Four fully moulded TO-220 transistors, or three and a diode, stand in a row on a circuit board and lose up to 14.5 W together. They need cooling in air that moves along the row at about 2 m/s. Three such rows per unit make 300,000 a year.

Datum is the board's top face and the plane of the transistors' backs. Their M3 screws are 17.5 above the board at a pitch of 12; each package is 10 wide. Two M3 screws come up through the board, 2.5 behind the plane and 12 to either side of the row's middle.

The room behind the plane is 15 deep, 32 high and 55 long. Nuts can't be reached once the row is in place.

Air runs along the row, so the fins should too. That makes the section constant, and the part is an aluminium 6063-T6 extrusion sawn to 50, drilled and tapped.

A 5 mm spine carries the transistors. The board screws enter its lower edge, and an M3 hole leaves 1.0 of metal on each side; a thinner spine would leave too little round the thread. These holes have 6 of thread.

Seven fins, 1.4 thick and 9 long, stand at a pitch of 4.8. With the spine they fill 14 of the 15 depth and 30.2 of the 32 height. The fins and the gaps between them offer about 7,500 mm² to the air, against 1,500 for a bare plate.

The transistor holes go right through the spine. At 17.5 up they come out midway between two fins, so neither drill nor screw meets a fin. The final temperature is to be tested.

The model, in CadQuery:

```python
"""Heat sink."""

import cadquery as cq

M3 = 3
SPINE = 5
FINS = 7
FIN_T = 1.4
FIN_PITCH = 4.8
FIN_L = 9
SINK_L = 50
SINK_FEET = 24
FOOT_TAP = 6
DEVICE_PITCH = 12
DEVICE_Z = 17.5
DEVICE_OFFSETS = [(k - 1.5) * DEVICE_PITCH for k in range(4)]


def sink_section(fin):
    tips = [corner for k in range(FINS) for corner in ((SPINE, k * FIN_PITCH), (SPINE + fin, k * FIN_PITCH),
            (SPINE + fin, k * FIN_PITCH + FIN_T), (SPINE, k * FIN_PITCH + FIN_T))][1:-1]
    return cq.Workplane("XZ").polyline([(0, 0), *tips, (0, tips[-1][1])]).close()


length = SINK_L
fin = FIN_L
feet = SINK_FEET
devices = DEVICE_OFFSETS

sink = sink_section(fin).extrude(length / 2, both=True).edges("|Y").fillet(0.5)

device_holes = (
    cq.Workplane("YZ", origin=(0, 0, DEVICE_Z))
    .pushPoints([(y, 0) for y in devices])
    .circle(M3 / 2)
    .extrude(SPINE + 1)
)

foot_points = [(SPINE / 2, -feet / 2), (SPINE / 2, feet / 2)]
foot_holes = cq.Workplane("XY").pushPoints(foot_points).circle(M3 / 2).extrude(FOOT_TAP)
foot_drills = cq.Workplane("XY").pushPoints(foot_points).circle(1.25).extrude(FOOT_TAP + 1.5)

result = sink.cut(device_holes).cut(foot_holes).cut(foot_drills)
```
